Insulate the finished winding of a clamp meter's current transformer. The winding is tied to an input that can be at 600 V, and both the core inside it and the cable beside it may be live as well.
- Wound bobbin, of glass-filled nylon: flanges 20.9 x 15.2 mm, 31.2 mm apart over their outsides. A tube of 12.5 x 6.8 mm runs through and ends 0.9 mm beyond each.
- Three corners are rounded by 5.2 mm. The fourth is rounded by 1 mm, and there each flange has a slot 1 mm wide and about 1 mm deep. At this corner lie two splices, from which 0.13 mm² leads come out.
- The tube's bore must stay open for the core.
- Room, centred on the tube: 23.4 x 17.7 mm, and 33.8 mm long.
- No path along a surface may lead from the winding to the core.
- Heat: about 4 W for a minute.
- Quantity: 100,000 a year.

Tape always leaves a seam, and along it a short way from winding to core. A jacket moulded over the wound bobbin has none, provided that it fuses to the bobbin all round. It is PA6-GF30 V0, the bobbin's own kind of nylon, so the two can fuse.

On smooth flanges they do not fuse reliably. Where melt at 280 °C meets a smooth flange at 80 °C, the joint reaches only about 180 °C, and PA6 melts at 220 °C. That leaves a path of under 7 mm from the winding, round the flange and along the tube, to the core. So the bobbin's designer is asked for two closed ribs round the tube on the outer face of each flange, with their middles 1.4 and 2.8 mm out from the tube. Each is 0.5 mm wide at the foot, 0.1 mm at the edge and 0.5 mm high. Melt surrounds the edge on all but the rib's own 44°, so the edge comes to about 280 − 200 × 44/360 = 256 °C, melts and fuses. Sections through the first mouldings must confirm it. The jacket is drawn round these ribs, and 0.4 mm of it still covers them. In the bobbin's mould, slides along the tube must shape the flanges' outer faces, because closed ribs would lock in halves that open sideways.

- It is 1 mm thick at mid-length and about 0.87 mm over the flanges, because of the draft toward both ends. The room allows little more: 22.9 × 17.2 mm stands in 23.4 × 17.7 mm.
- It covers each flange by 0.9 mm and ends flush with the tube, at 33 mm. The mould shuts on the tube's ends, which keeps the bore free.
- The outer edges at the ends are rounded by 1.35 mm, following the flanges' 0.45 mm, so the wall does not thin there.
- At the fourth corner it stays nearly square and solid. The splices are buried in it, and it holds the leads against a pull.

The model, in FreeCAD:

```python
"""Coil jacket. Moulded over the wound bobbin and fused to ribs on its flanges: solid, reinforced insulation of the winding from the core and the cable."""

import math

import FreeCAD as App
import Part
from FreeCAD import Vector

STACK = 10.5
LEG_H = 4.8
COIL_L = 29.4
TUBE = 1
FLANGE = 0.9
BUILD = 4.2
JACKET = 0.9
RIM, BOBBIN_L, FLANGE_R = TUBE + BUILD, COIL_L + 2 * (FLANGE + JACKET), FLANGE / 2
LEAD_R = 1
LEAD_SLOT = (1, 1.4)
MELT_RIBS = (1.4, 2.8)  # their middles, out from the tube
RIB_FOOT, RIB_EDGE, RIB_H = 0.5, 0.1, 0.5


def rounded(w, h, r, lead_r, z=0):
    """A rectangle of half sizes w and h, with its own radius at the corner (-w, -h)."""
    arcs = []
    for x, y, radius, angle in (1, 1, r, 0), (-1, 1, r, 90), (-1, -1, lead_r, 180), (1, -1, r, 270):
        centre = Vector(x * (w - radius), y * (h - radius), z)
        arcs.append(Part.makeCircle(radius, centre, Vector(0, 0, 1), angle, angle + 90))
    edges = []
    for i, arc in enumerate(arcs):
        following = arcs[(i + 1) % 4]
        edges += [arc, Part.makeLine(arc.Vertexes[-1].Point, following.Vertexes[0].Point)]
    return Part.Wire(edges)


def round_leg(by, z=0):
    """The section of the core's leg, grown by so much."""
    r = max(by, 0.3)
    return rounded(STACK / 2 + by, LEG_H / 2 + by, r, r, z)


def coil_outline(by=0, z=0):
    """A flange, grown by so much."""
    return rounded(STACK / 2 + RIM + by, LEG_H / 2 + RIM + by, RIM + by, LEAD_R + by, z)


def extrude_both(outline, length):
    """The outline, extruded by the length each way."""
    solid = Part.Face(outline).extrude(Vector(0, 0, 2 * length))
    solid.translate(Vector(0, 0, -length))
    return solid


def make_bobbin():
    """The space that the bobbin takes up, with its throat filled."""
    face_z = COIL_L / 2 + FLANGE
    bobbin = extrude_both(coil_outline(), face_z)
    bobbin = bobbin.makeFillet(FLANGE_R, [e for e in bobbin.Edges if abs(e.CenterOfMass.z) > COIL_L / 2])
    bobbin = bobbin.cut(extrude_both(coil_outline(1), COIL_L / 2))
    bobbin = bobbin.fuse(extrude_both(round_leg(TUBE), BOBBIN_L)).removeSplitter()

    # the tube's roots on the outer faces of the flanges
    roots = [
        e for e in bobbin.Edges
        if abs(abs(e.CenterOfMass.z) - face_z) < 0.01
        and abs(e.CenterOfMass.x) < STACK / 2 + TUBE + 0.01
        and abs(e.CenterOfMass.y) < LEG_H / 2 + TUBE + 0.01
    ]
    bobbin = bobbin.makeFillet(FLANGE_R, roots)

    # closed ribs round the tube, whose thin edges melt into the jacket
    for out in MELT_RIBS:
        outside, inside = [
            Part.makeLoft([round_leg(TUBE + out + side * RIB_FOOT / 2, face_z), round_leg(TUBE + out + side * RIB_EDGE / 2, face_z + RIB_H)], True, True)
            for side in (1, -1)
        ]
        rib = outside.cut(inside)
        bobbin = bobbin.fuse(rib).fuse(rib.mirror(Vector(0, 0, 0), Vector(0, 0, 1)))

    # each lead is anchored in a slot
    slot = Part.makeBox(LEAD_SLOT[1], LEAD_SLOT[0], BOBBIN_L, Vector(0, -LEAD_SLOT[0] / 2, -BOBBIN_L / 2))
    slot.rotate(Vector(0, 0, 0), Vector(0, 0, 1), 45)
    slot.translate(Vector(-STACK / 2 - RIM, -LEG_H / 2 - RIM, 0))
    return bobbin.cut(slot)


# each half narrows by its draft toward its end, where its edge is rounded
draft = BOBBIN_L / 2 * math.tan(math.radians(0.5))
half = Part.makeLoft([coil_outline(JACKET + 0.1), coil_outline(JACKET + 0.1 - draft, BOBBIN_L / 2)], True, True)
half = half.makeFillet(FLANGE_R + JACKET, [e for e in half.Edges if e.BoundBox.ZMin > BOBBIN_L / 2 - 0.01])

jacket = half.fuse(half.mirror(Vector(0, 0, 0), Vector(0, 0, 1))).removeSplitter()
jacket = jacket.cut(make_bobbin())
jacket = jacket.cut(extrude_both(round_leg(RIM), COIL_L / 2))

result = jacket.removeSplitter()
Part.show(result)
```
